Design the hinged upper half of a clamp that holds a solar tracker's tilting frame. Users open it by hand to lift the frame out. There are two per tracker, 4,000 a year, standing outdoors.

The datum is the tilt axis. The lower half ends in a level face through it, 42 mm wide.
- In the clamp turns an acetal bush, 30.8 mm in diameter and 32 mm long, on a 25 mm tube. It needs about 2 mm of end play.
- Hinge: a 4 mm pin, 26 mm in front of the axis and level with it, between knuckles 25.4 mm apart.
- The cap opens by 90 degrees and must stop there. The lower half offers an upright face 3 mm behind the pin, from 5.5 mm below it downward.
- Two M5 hand screws, 28 mm behind the axis and 15.5 mm either side of the middle, hold it shut.

The panel sweeps past above and in front, as close as 34 mm to the axis. A snagged frame can pull the cap upward with 2.1 kN.

The pull divides between hinge and screws by their distances: 2,100 x 26/54 = 1,010 N on the two screws, the rest on the pin.

At 4,000 a year a die casting in A380 pays. It gives arch, flange and hinge tongue in one shot, so only the screw and pin holes are drilled.

- **Arch:** 19.5 mm outside radius over a 31.2 mm groove, which leaves 3.9 mm of wall. The cap closes face to face on the lower half, so tight screws don't pinch the bush.
- **Groove:** 34.4 mm long between two lips, for 2.4 mm of end play. The lips clear the tube by 0.75 mm.
- **Flange:** 5 mm thick, with 5.5 mm holes.
- **Tongue:** 25 mm wide, with a tail 7.5 mm past the pin. When the cap stands open, the tail points down and rests on the stop face. Shut, it reaches 33.6 mm from the tilt axis, just inside the panel's sweep.

The part in FreeCAD (millimetres):

```python
"""Clamp cap."""

import math

import FreeCAD as App
import Part
from FreeCAD import Vector

CLAMP_WIDTH = 42
CLAMP_R = 19.5
CAP_HINGE_Y = -26
CAP_HINGE_R = 4.5
CAP_TONGUE = 25
CAP_FLANGE = 5
CAP_PIN_D = 4
KNOB_X = 15.5
KNOB_Y = 28
CAP_TAIL = 7.5
BUSH_SEAT_D, BUSH_SEAT_LENGTH = 31.2, 34.4  # its end play takes up the error in the two clamps' spacing
PIVOT_D = 25
CLAMP_LIP_D = PIVOT_D + 1.5
CLEAR = {2: 2.4, 3: 3.4, 4: 4.5, 5: 5.5, 6: 6.6, 8: 9}  # ISO 273 medium
KNOBS = [(s * KNOB_X, KNOB_Y) for s in (1, -1)]
TONGUE_TOP = CAP_HINGE_R - 0.5
TAIL_TOP = 3

# where the flats run into the round of the clamp and of the hinge
FLANGE_ROOT = math.sqrt(CLAMP_R**2 - CAP_FLANGE**2)
TONGUE_ROOT = -math.sqrt(CLAMP_R**2 - TONGUE_TOP**2)
HINGE_FRONT = CAP_HINGE_Y + math.sqrt(CAP_HINGE_R**2 - TONGUE_TOP**2)
HINGE_BACK = CAP_HINGE_Y - math.sqrt(CAP_HINGE_R**2 - TAIL_TOP**2)


def slab(x0, x1, y0, y1, z, r):
    """A rectangle with round corners, at height z."""
    centres = [(x1 - r, y1 - r), (x0 + r, y1 - r), (x0 + r, y0 + r), (x1 - r, y0 + r)]
    arcs = [Part.makeCircle(r, Vector(x, y, z), Vector(0, 0, 1), 90 * i, 90 * i + 90) for i, (x, y) in enumerate(centres)]
    edges = []
    for i, arc in enumerate(arcs):
        following = arcs[(i + 1) % 4]
        edges += [arc, Part.makeLine(arc.valueAt(arc.LastParameter), following.valueAt(following.FirstParameter))]
    return Part.Wire(edges)


def side_profile(*pieces):
    """Extrudes a closed side view across the clamp; each piece is a line of two (y, z) points or an arc of three."""
    edges = []
    for piece in pieces:
        points = [Vector(-CLAMP_WIDTH, y, z) for y, z in piece]
        edges.append(Part.makeLine(*points) if len(points) == 2 else Part.Arc(*points).toShape())
    return Part.Face(Part.Wire(edges)).extrude(Vector(2 * CLAMP_WIDTH, 0, 0))


def blend(body, r):
    """Fillets the inside corners so far."""
    across = [
        (FLANGE_ROOT, CAP_FLANGE),
        (TONGUE_ROOT, TONGUE_TOP),
        (HINGE_FRONT, TONGUE_TOP),
        (CAP_HINGE_Y + CAP_HINGE_R, 0),
        (HINGE_BACK, TAIL_TOP),
        (HINGE_BACK, -TAIL_TOP),
    ]
    corners = []
    for e in body.Edges:
        c = e.CenterOfMass
        crosswise = any((c - Vector(0, y, z)).Length < 0.01 for y, z in across)
        tongue_side = abs(abs(c.x) - CAP_TONGUE / 2) < 0.3 and -CLAMP_R - 0.01 < c.y < TONGUE_ROOT + 0.01
        if crosswise or tongue_side:
            corners.append(e)
    return body.makeFillet(r, corners)


def bush_seat(body):
    """Cuts the groove in which the pivot bush turns, between two lips."""
    seat, lip, end = BUSH_SEAT_D / 2, CLAMP_LIP_D / 2, BUSH_SEAT_LENGTH / 2
    profile = [(0, -CLAMP_WIDTH), (lip, -CLAMP_WIDTH), (lip, -end - 0.3), (seat, -end), (seat, end), (lip, end + 0.3), (lip, CLAMP_WIDTH), (0, CLAMP_WIDTH), (0, -CLAMP_WIDTH)]
    face = Part.Face(Part.makePolygon([Vector(x, 0, -r) for r, x in profile]))
    core = face.revolve(Vector(0, 0, 0), Vector(1, 0, 0), 360)
    rims = [e for e in core.Edges if isinstance(e.Curve, Part.Circle) and abs(e.Curve.Radius - seat) < 0.001]
    return body.cut(core.makeFillet(0.8, rims))


def clamp_cap_casting():
    half = CLAMP_WIDTH / 2
    hinge, tail = CAP_HINGE_Y, CAP_HINGE_Y - CAP_TAIL
    k = 1 - math.sqrt(0.5)
    tongue = side_profile(
        [(-10, 0), (-10, TONGUE_TOP)],
        [(-10, TONGUE_TOP), (HINGE_FRONT, TONGUE_TOP)],
        [(HINGE_FRONT, TONGUE_TOP), (hinge, CAP_HINGE_R), (HINGE_BACK, TAIL_TOP)],
        [(HINGE_BACK, TAIL_TOP), (tail + 1, TAIL_TOP)],
        [(tail + 1, TAIL_TOP), (tail + k, TAIL_TOP - k), (tail, TAIL_TOP - 1)],
        [(tail, TAIL_TOP - 1), (tail, 1 - TAIL_TOP)],
        [(tail, 1 - TAIL_TOP), (tail + k, k - TAIL_TOP), (tail + 1, -TAIL_TOP)],
        [(tail + 1, -TAIL_TOP), (HINGE_BACK, -TAIL_TOP)],
        [(HINGE_BACK, -TAIL_TOP), (hinge, -CAP_HINGE_R), (hinge + CAP_HINGE_R, 0)],
        [(hinge + CAP_HINGE_R, 0), (-10, 0)],
    )
    w = CAP_TONGUE / 2
    front = [(w - 0.2, -6), (w, 0), (w - 0.2, 6), (0.2 - w, 6), (-w, 0), (0.2 - w, -6), (w - 0.2, -6)]
    tongue = tongue.common(Part.Face(Part.makePolygon([Vector(x, 0, z) for x, z in front])).extrude(Vector(0, -50, 0)))

    y_end = KNOB_Y + 7
    cap = side_profile(
        [(-CLAMP_R, 0), (0, CLAMP_R), (FLANGE_ROOT, CAP_FLANGE)],
        [(FLANGE_ROOT, CAP_FLANGE), (y_end + 1, CAP_FLANGE)],
        [(y_end + 1, CAP_FLANGE), (y_end + 1, 0)],
        [(y_end + 1, 0), (-CLAMP_R, 0)],
    )
    # 1.5 degrees of draft
    height = CLAMP_R + 1
    inset = height * math.tan(math.radians(1.5))
    block = Part.makeLoft([
        slab(-half, half, -40, y_end, 0, 4),
        slab(-half + inset, half - inset, -40 + inset, y_end - inset, height, 4 - inset),
    ], True, True)
    body = cap.common(block).fuse(tongue).removeSplitter()
    body = blend(body, 0.8)
    return bush_seat(body)


cap = clamp_cap_casting()
for x, y in KNOBS:
    cap = cap.cut(Part.makeCylinder(CLEAR[5] / 2, CAP_FLANGE, Vector(x, y, 0)))
cap = cap.cut(Part.makeCylinder((CAP_PIN_D + 0.2) / 2, 2 * CAP_TONGUE, Vector(-CAP_TONGUE, CAP_HINGE_Y, 0), Vector(1, 0, 0)))

result = cap
Part.show(result)
```
